Please design the lid over the belt drive in a robot's lower arm. Datum: shoulder axis on the lid's rim plane; x toward the elbow, y rearward, z outward.

The rim follows the arm casting: R67 round (0, 0) and R50 round (345, 0). The front is hollow, R100 about (124, −113) and R150 about (222, −163). The rear bulges, R280 about (203, −186) and R380 about (132, −286). Tangents join the arcs. M4 screws stand at (42, −38), (−7, 56), (156, −3), (156, 84), (295, −23) and (332, 51). A soft gasket lies under the rim.

Pulleys turn at (167, 40), radius 19, and at (345, 0), radius 16; their screws reach z 13.5. The lid sees coolant, chips, knocks and a metre of water, 0.1 bar. Users take it off to change the belt. We build 3,000 a year.

A thin shell with a curved outline, 3,000 times a year, suits pressure die casting in A380. It carries only its own seal and the water: 0.01 N/mm² on about 50,000 mm² is some 500 N, which presses the lid onto its rim. A wall of 3 mm is enough to cast and to take knocks.

The lid is 20 mm high, so its ceiling lies at z 17 and clears the pulley screws by 3.5 mm. The sides have 7° of draft, and a 21 mm radius rounds them over for most of their height, which leaves no ledge for chips.

Each screw sits on a 5 mm thick seat at the bottom of a slot that is open to the rim. Coolant drains out of the slot, and the die needs no slides for it. The rim is cast 0.5 mm over and faced flat for the gasket, and the six 4.5 mm holes are drilled.

The model, in build123d:

```python
"""Far arm cover."""

import functools
import math
from collections import namedtuple
from build123d import *

MIDDLE = ((0, 0),)
Bore = namedtuple("Bore", "face d top floor spots lead island", defaults=(MIDDLE, 0, 0))
Tapped = namedtuple("Tapped", "face d top floor spots through pitch", defaults=(MIDDLE, False, 0))
Flat = namedtuple("Flat", "face size radius top floor spots", defaults=(MIDDLE,))


def polar(radius, angle):
    return radius * math.cos(math.radians(angle)), radius * math.sin(math.radians(angle))


def turned_over(spots):
    """The same points, seen from the opposite face."""
    return [(x, -y) for x, y in spots]


def facing(normal, origin=(0, 0, 0)):
    return Plane(origin, x_dir=(0, 1, 0) if normal[0] else (1, 0, 0), z_dir=normal)


UP = facing((0, 0, 1))
DOWN = facing((0, 0, -1))
LOWER_ARM = 345
COVER_WALL = 3
DRAFT = 1.5
PITCH = {3: 0.5, 4: 0.7, 5: 0.8, 6: 1, 8: 1.25, 10: 1.5}
CLEAR = {3: 3.4, 4: 4.5, 5: 5.5, 6: 6.6}
RECESS, COVER_BOSS, COVER_SEAT, RIM_STOCK = 8.5, 13, 5, 0.5  # round a cover screw's head; stock on a cover's rim
ARM_OUTLINE = ((0, 0, 67), (124, -113, -100), (222, -163, -150), (LOWER_ARM, 0, 50), (203, -186, 280), (132, -286, 380))
ARM_SCREWS = [(42, -38), (-7, 56), (156, -3), (156, 84), (295, -23), (332, 51)]
ARM_COVER = 20


def wrap(circles, inset=0):
    """The outline that runs anticlockwise round circles (x, y, radius); a negative radius is a hollow."""
    rounds = [(Vector(x, y), r - inset) for x, y, r in circles]
    normals = [math.degrees(math.atan2(b.Y - a.Y, b.X - a.X) - math.acos((ra - rb) / (b - a).length))
               for (a, ra), (b, rb) in zip(rounds, rounds[1:] + rounds[:1])]
    with BuildSketch() as outline:
        with BuildLine():
            for k, (centre, radius) in enumerate(rounds):
                turn = (normals[k] - normals[k - 1]) % 360 - (360 if radius < 0 else 0)
                arc = ThreePointArc([centre + polar(radius, normals[k - 1] + turn * share) for share in (0, 0.5, 1)])
                after, its_radius = rounds[(k + 1) % len(rounds)]
                Line(arc @ 1, after + polar(its_radius, normals[k]))
        make_face()
    face = outline.face()
    return face if face.normal_at().Z > 0 else -face


def pad(face, circles, start, end, inset=0, edge=0, draft=DRAFT):
    """An outline raised from one height to another, with draft and a rounded far edge."""
    way = face.z_dir * math.copysign(1, end - start)
    with BuildPart() as raised:
        section = face.offset(start) * wrap(circles, inset)
        extrude(section if end > start else -section, abs(end - start), taper=draft)
        if edge:
            fillet(raised.faces().sort_by(Axis((0, 0, 0), way))[-1].edges(), edge)
    return raised.part


def spun(*points):
    """A body of revolution about z through (radius, z); a group of three points is an arc."""
    runs = [p if isinstance(p[0], tuple) else (p,) for p in points]
    with BuildPart() as body:
        with BuildSketch(Plane.XZ):
            with BuildLine():
                for run, following in zip(runs, runs[1:] + runs[:1]):
                    if len(run) == 3:
                        ThreePointArc(*run)
                    if math.dist(run[-1], following[0]) > 1e-6:
                        Line(run[-1], following[0])
            make_face()
        revolve(axis=Axis.Z)
    return body.part


def bosses(face, spots, d, start, end, mode=Mode.ADD, edge=0):
    """Round bosses with draft, or cast pockets when subtracted."""
    tip = d / 2 - abs(end - start) * math.tan(math.radians(DRAFT))
    cone = spun((0, start), (d / 2, start), (tip, end), (0, end))
    if edge:
        cone = cone.fillet(edge, cone.edges().filter_by(GeomType.CIRCLE).sort_by(SortBy.RADIUS)[:1])
    add([face * Pos(spot) * cone for spot in spots], mode=mode)


def machine(*cuts):
    """Takes faces, bores and tapped holes out of the piece that is being built."""
    for cut in cuts:
        if isinstance(cut, Flat):
            with BuildSketch(Plane.XY.offset(cut.floor)) as area:
                RectangleRounded(*cut.size, min(cut.radius, min(cut.size) / 2 - 0.01))
            tool = extrude(area.sketch, cut.top - cut.floor + 0.01, mode=Mode.PRIVATE)
        elif isinstance(cut, Tapped):
            pitch, r = cut.pitch or PITCH[cut.d], cut.d / 2
            runout = [] if cut.through else [(r - pitch / 2, cut.floor), (r - pitch / 2, cut.floor - 2 * pitch)]
            tool = spun((0, cut.top), (r, cut.top), (r, cut.floor), *runout, (0, runout[-1][1] if runout else cut.floor))
        elif cut.island:
            r = cut.island / 2
            tool = spun((r - cut.lead, cut.top), (cut.d / 2, cut.top), (cut.d / 2, cut.floor), (r, cut.floor), (r, cut.top - cut.lead))
        else:
            r = cut.d / 2
            tool = spun((0, cut.top), (r + cut.lead, cut.top), (r, cut.top - cut.lead), (r, cut.floor), (0, cut.floor))
        add([cut.face * Pos(spot) * tool for spot in cut.spots], mode=Mode.SUBTRACT)


def notches(screws, rim, d):
    """The outlines of slots that run from each screw to the nearest place on a cover's rim."""
    edge = wrap(rim).outer_wire()
    ends = [edge.closest_points(Vertex(*spot, 0))[0] for spot in screws]
    return [((*spot, d / 2), (end.X, end.Y, d / 2)) for spot, end in zip(screws, ends)]


def cover_casting(outside, inside, screws, rim=None):
    """A shell with a boss and a sunk seat for each screw; if the rim's outline is given, the seats are open toward it."""
    boss, seat = COVER_BOSS + 1.5, RECESS + 1.9
    with BuildPart() as room:
        add(inside)
        if rim:
            add([pad(UP, outline, 45, -5) for outline in notches(screws, rim, boss)], mode=Mode.SUBTRACT)
        else:
            bosses(UP, screws, boss, 45, -5, Mode.SUBTRACT)
    with BuildPart() as shell:
        add(outside)
        add(room.solids().sort_by(SortBy.VOLUME)[-1], mode=Mode.SUBTRACT)
        if rim:
            add([pad(UP, outline, 45, COVER_SEAT, edge=0.6) for outline in notches(screws, rim, seat)], mode=Mode.SUBTRACT)
        else:
            bosses(UP, screws, seat, 45, COVER_SEAT, Mode.SUBTRACT, 0.6)
    return shell.part


def cover_holes(screws):
    return Bore(DOWN, CLEAR[4], 0, -COVER_SEAT, turned_over(screws))


def faced_cover(casting, screws, *cuts):
    with BuildPart() as cover:
        add(casting)
        split(bisect_by=Plane.XY)
        machine(cover_holes(screws), *cuts)
    return cover.part


def arm_cover_room():
    return pad(UP, ARM_OUTLINE, -RIM_STOCK - 1, ARM_COVER - COVER_WALL, COVER_WALL, edge=21 - COVER_WALL, draft=7)


@functools.cache
def far_cover_casting():
    return cover_casting(pad(UP, ARM_OUTLINE, -RIM_STOCK, ARM_COVER, edge=21, draft=7), arm_cover_room(), ARM_SCREWS, ARM_OUTLINE)


result = faced_cover(far_cover_casting(), ARM_SCREWS)
```
